This plate forms the lower side of a folding knife's frame and must also lock the open blade and hold a 1.6 mm detent ball. From the pivot axis (x to the butt, y to the back), it takes a 4.97 mm barrel at (0, 0), a 3 mm stop pin at (−3, 10.7), M2 screws passing through at (34, 10.5), (39.5, 10.5) and (88.5, 10.2), and M2 cover screws that end in it at (10.6, 9.1) and (83.5, −5.9) under steel with 1.2 mm deep recesses, and at (19.8, 9.4) and (66, 3.3) under wood; the handle's 5.3 mm lanyard hole runs through it at (101, −2.1); the handle's belly is a hollow 166 mm arc from (−1.5, −11.2) to (106.5, −18.9). The 2.9 mm blade runs 0.55 mm away, its open tang ends at x = 5 in a 7° ramp reaching 9.3 mm from the pivot, a closing moment of 10.5 Nm (150 N on the blade's spine, 70 mm from the pivot) must be held, a thumb frees it, the shut blade's detent hole is at (7.9, −1.5), and 30,000 are needed yearly.

The lock can be part of the plate itself, so I cut a 54 mm leaf free with a 1.5 mm slit. It needs spring and wear resistance: stainless 420, 1.2 mm thick, from a progressive die, with the leaf set 3.3° towards the blade before tempering.

Only a toe beyond 6 mm from the pivot's centre line touches the tang; the rest of the end stands 0.8 mm back. At a mean lever of 6.9 mm the toe carries 1,520 N. A 2.6 mm gap ahead of it lets a grinding wheel in.

A window at the root softens the leaf for the thumb. It leaves strips of 3 and 1.5 mm. The toe lies on the belly side, so the 3 mm strip there carries the load, at 1,520 / (3 × 1.2) = 422 MPa before bending. A tab with four notches stands about 1.2 mm out of the belly.

The leaf as drawn misses the 10.5 Nm, because it buckles first. It is about 8.7 mm wide, so I = 8.7 × 1.2³ / 12 = 1.25 mm⁴. Clamped at the slit's end, 57 mm from the toe, and with the toe held sideways by friction, a solid leaf would buckle at 20.2 × 200,000 × 1.25 / 57² = 1,550 N; the window takes about a quarter off, which leaves some 1,150 N against 1,520 N. The leaf must be shortened from 54 to 36 mm, with its root, slit end and window 18 mm nearer the pivot. A solid leaf would then bear 20.2 × 200,000 × 1.25 / 39² = 3,320 N, and with the window, which now takes about a third, some 2,200 N. The thumb then pushes with roughly 14 N instead of 8 N. A sample must still prove the lock at 10.5 Nm.

The ball is pressed into a 1.57 mm hole. Drawn collars 0.8 mm high lengthen the threads under the steel covers.

The part in FreeCAD (millimetres):

```python
"""Lock liner. The leaf is set 3.3 degrees toward the blade; the closed tang holds it back to LEAF_REST."""

import math
import FreeCAD as App
import Part
from FreeCAD import Vector

BLADE_T = 2.9
LINER_T = 1.2
GAP = 4
BACK = (-8.4, 13.5), (50, 14.4), (88.6, 14.1)
NOSE, CHIN, BUTT, BELLY_R = (-11, 2.5), (-1.5, -11.2), (106.5, -18.9), 166
CORNER_R = 1.5  # the blanking die's corners
LANYARD, LANYARD_D = (101, -2.1), 5.3
FRONT_SCREWS, SCALE_SCREWS, REAR_SCREWS = [(10.6, 9.1)], [(19.8, 9.4), (66, 3.3)], [(83.5, -5.9)]
COLLARS = FRONT_SCREWS + REAR_SCREWS  # the liners are tapped in drawn collars under steel, and flat under wood
COVER_SCREWS = COLLARS + SCALE_SCREWS
LOWER_FRAME = [(39.5, 10.5), (88.5, 10.2)]  # staggered, so that each screw has a hole of its own
LOWER_LINER_SCREW = (34, 10.5)
SCREW_D = 2
SCREW_CLEAR = 2.2
COLLAR_H = 0.8
PIVOT_D = 5
PIN = (-3, 10.7)
PIN_BORE = 3.02
LEAF_END, LEAF_ROOT, LEAF_TOP, SLIT_END, SLIT_W = 5, 59, 3, 62, 1.5
TOE_Y, TOE_RELIEF, TOE_GAP = -6, 0.8, 2.6  # only the leaf's toe, far from the pivot, bears on the tang; the gap lets a wheel grind it
WINDOW_X, BELLY_STRIP, SLIT_STRIP, WINDOW_R = 48, 3, 1.5, 1.2  # a window at its root softens the leaf; the belly strip carries the closing load
TAB, NOTCH_D, NOTCHES = [(LEAF_END, -8), (LEAF_END, -10.8), (19, -8.2), (25, -5)], 1.5, 4  # for the thumb
BALL, BALL_D, BALL_SEAT_D, DETENT_D = (7.9, -1.5), 1.6, 1.57, 1.1  # the ball is pressed in flush with the leaf's back
SIDE_GAP = (GAP - BLADE_T) / 2
BALL_SINK = (BALL_D - math.sqrt(BALL_D**2 - DETENT_D**2)) / 2
LEAF_REST = math.degrees((SIDE_GAP + LINER_T - BALL_D + BALL_SINK) / (LEAF_ROOT - BALL[0]))  # closed, with the ball in its hole
LEAF_BOX = (LEAF_END - SLIT_W / 8, -15), (LEAF_ROOT, LEAF_TOP + SLIT_W / 8)


def near(*points):
    """A filter for the upright edges that stand at these points."""
    return lambda edge: any(math.dist(tuple(edge.CenterOfMass)[:2], point) < 0.01 for point in points)


def upright(solid):
    return [edge for edge in solid.Edges if edge.BoundBox.ZLength > LINER_T / 2]


def radius_arc(start, end, radius):
    """An arc that bulges to the left of its chord, or to the right if the radius is negative."""
    start, end = Vector(*start), Vector(*end)
    chord = end - start
    sag = abs(radius) - math.sqrt(radius**2 - (chord.Length / 2) ** 2)
    middle = (start + end) * 0.5 + Vector(-chord.y, chord.x, 0).normalize() * math.copysign(sag, radius)
    return Part.Arc(start, middle, end).toShape()


def tangent_arc(edge, end):
    """An arc that carries on smoothly from the end of an edge."""
    start, end = edge.valueAt(edge.LastParameter), Vector(*end)
    chord = end - start
    bisector = edge.tangentAt(edge.LastParameter) + chord * (1 / chord.Length)
    middle = start + bisector * (chord.Length / bisector.Length**2)
    return Part.Arc(start, middle, end).toShape()


def plate(points):
    outline = [Vector(*point) for point in points]
    return Part.Face(Part.makePolygon(outline + outline[:1])).extrude(Vector(0, 0, LINER_T))


def drills(points, d):
    return [Part.makeCylinder(d / 2, LINER_T + 2 * COLLAR_H + 2, Vector(x, y, -COLLAR_H - 1)) for x, y in points]


def handle_blank():
    nose_r = math.dist(NOSE, CHIN) ** 2 / (2 * (CHIN[0] - NOSE[0]))  # upright at the nose
    back = Part.Arc(*[Vector(*point) for point in BACK]).toShape()
    butt = tangent_arc(back, BUTT)
    belly = radius_arc(BUTT, CHIN, -BELLY_R)
    nose = radius_arc(CHIN, NOSE, nose_r)
    brow = tangent_arc(nose, BACK[0])
    blank = Part.Face(Part.Wire([back, butt, belly, nose, brow])).extrude(Vector(0, 0, LINER_T))
    return blank.makeFillet(CORNER_R, list(filter(near(BACK[0], CHIN, BUTT), upright(blank))))


def leaf_slit():
    front, mouth, step = LEAF_END + TOE_RELIEF, TAB[1][1] - 1, TOE_Y + SLIT_W
    points = [
        (LEAF_END, mouth), (LEAF_END, TOE_Y), (front, step), (front, LEAF_TOP), (SLIT_END, LEAF_TOP), (SLIT_END, LEAF_TOP + SLIT_W),
        (front - SLIT_W, LEAF_TOP + SLIT_W), (front - SLIT_W, step + SLIT_W), (LEAF_END - TOE_GAP, step), (LEAF_END - TOE_GAP, mouth),
    ]
    slit = plate(points)
    return slit.makeFillet(0.45 * SLIT_W, upright(slit))


def leaf_window():
    chin, butt = Vector(*CHIN), Vector(*BUTT)
    chord = butt - chin
    drop = math.sqrt(BELLY_R**2 - (chord.Length / 2) ** 2)
    belly_centre = (chin + butt) * 0.5 + Vector(chord.y, -chord.x, 0).normalize() * drop
    belly = Part.makeCylinder(BELLY_R + BELLY_STRIP, LINER_T, belly_centre)
    window = Part.makeBox(SLIT_END - WINDOW_X, 15, LINER_T, Vector(WINDOW_X, LEAF_TOP - SLIT_STRIP - 15, 0)).cut(belly)
    return window.makeFillet(WINDOW_R, upright(window))


def lock_liner_blank():
    tab = plate(TAB)
    tab = tab.makeFillet(NOTCH_D / 2, list(filter(near(*TAB[1:3]), upright(tab))))
    (x0, y0), (x1, y1) = TAB[1:3]
    steps = [(n + 1) / (NOTCHES + 1) for n in range(NOTCHES)]
    notches = [(x0 + t * (x1 - x0), y0 + t * (y1 - y0) - NOTCH_D / 6) for t in steps]
    return handle_blank().fuse(tab).removeSplitter().cut(drills(notches, NOTCH_D))


collars = [Part.makeCylinder((SCREW_D + LINER_T) / 2, 2 * COLLAR_H, Vector(x, y, -COLLAR_H)) for x, y in COLLARS]
flat = lock_liner_blank().cut(leaf_slit()).cut(leaf_window()).multiFuse(collars)
for points, d in [
    ([LANYARD], LANYARD_D),
    ([PIN], PIN_BORE),
    (COVER_SCREWS, SCREW_D),
    (LOWER_FRAME + [LOWER_LINER_SCREW], SCREW_CLEAR),
    ([(0, 0)], PIVOT_D),
    ([BALL], BALL_SEAT_D),
]:
    flat = flat.cut(drills(points, d))
flat = flat.removeSplitter()

# The leaf leans from its root toward the blade
(left, low), (right, high) = LEAF_BOX
zone = Part.makeBox(right - left, high - low, 2 * LINER_T, Vector(left, low, 0))
rise = (right - left) * math.tan(math.radians(LEAF_REST))
profile = [(left, rise), (right, 0), (right, LINER_T), (left, LINER_T + rise), (left, rise)]
slab = Part.Face(Part.makePolygon([Vector(x, high, z) for x, z in profile])).extrude(Vector(0, low - high, 0))
leaf_face = min(flat.common(zone).Faces, key=lambda face: face.CenterOfMass.z)
leaf = leaf_face.extrude(Vector(0, 0, 2 * LINER_T)).common(slab)

result = flat.cut(zone).fuse(leaf).removeSplitter()
Part.show(result)
```
